Six insulators on a sensor's earthed carousel each carry a live contact button above and a leaf spring below, and must hold over 50 megohm in vacuum at 1e-7 mbar and through a 130 °C bakeout. Heights count from the wheel's top face: the insulator sits in a recess 19.9 mm across and 1.7 mm deep with a 13 mm opening in its floor, under a 2.66 mm steel plate with a 12.8 mm hole, and presents the 9 mm button with a seat at 5.8 mm. The button's 4 mm shank goes 4 mm down and continues as an M2 stud, whose nut clamps the leaf spring underneath, flat on the ceramic out to 4.4 mm from the axis; the contacts press with a few newtons, the space below must not trap gas, and 1,200 insulators are needed a year.

High insulation after baking, with no outgassing, points to alumina, and 1,200 a year is enough to have it pressed and fired. Pressing rules out undercuts, and firing leaves loose sizes, so the shape is a stepped round with generous play.

A flange 19.5 mm across and 1.5 mm thick lies in the recess with 0.2 mm a side and 0.2 mm in height. The plate traps it without squeezing it. The 12 mm neck clears the plate by 0.4 mm and rises to 5.8 mm, so leakage from the button's edge to the plate's top must cross about 4.5 mm of ceramic, chamfer included. Underneath the way is shorter: from the leaf spring, 4.4 mm from the axis, to the rim of the 13 mm opening at 6.5 mm is only about 2.1 mm. Clean, dry alumina holds far more than 50 megohm over that too, but this face must be kept free of fingerprints and metal dust.

The bore is 4.2 mm wide for the shank and 4.5 mm deep, so the button's head seats before the shank touches bottom. It goes on at 2.4 mm for the stud. The button's head bears outside the bore and the nut, 4 mm across flats, pushes up within its width, so the 2.8 mm of ceramic below the bore is sheared as well as compressed. Even 500 N from the M2 thread, over π × 4.2 × 2.8 = 37 mm², makes only about 14 MPa, which alumina bears well. A 2 mm slot through the flange, open to its edge, vents the space below.

CAD program (OpenSCAD, mm):

```openscad
// Retainer.

$fn = 96;

CLEAR_2 = 2.4;
EDGE = 0.3;
RETAINER_D = 12;
RETAINER_UP = 5.8;
RETAINER_RIM_D = 19.5;
RETAINER_RIM_T = 1.5;
SHANK_D = 4;
SHANK_L = 4;
eps = 0.01;

module rod(d, z0, z1) {
    translate([0, 0, z0])
        cylinder(d = d, h = z1 - z0);
}

module slot_overall(length, width) {
    hull()
        for (x = [-1, 1] * (length - width) / 2)
            translate([x, 0])
                circle(d = width);
}

module retainer() {
    difference() {
        rotate_extrude()
            polygon([
                [0, -RETAINER_RIM_T],
                [RETAINER_RIM_D / 2, -RETAINER_RIM_T],
                [RETAINER_RIM_D / 2, 0],
                [RETAINER_D / 2, 0],
                [RETAINER_D / 2, RETAINER_UP - EDGE],
                [RETAINER_D / 2 - EDGE, RETAINER_UP],
                [0, RETAINER_UP]
            ]);
        rod(CLEAR_2, -RETAINER_RIM_T - eps, RETAINER_UP + eps);
        rod(SHANK_D + 0.2, RETAINER_UP - SHANK_L - 0.5, RETAINER_UP + eps);
        // vents the pocket
        translate([RETAINER_RIM_D / 2, 0, -RETAINER_RIM_T - eps])
            linear_extrude(RETAINER_RIM_T + 2 * eps)
                slot_overall(RETAINER_RIM_D - RETAINER_D - 0.2, 2);
    }
}

retainer();
```
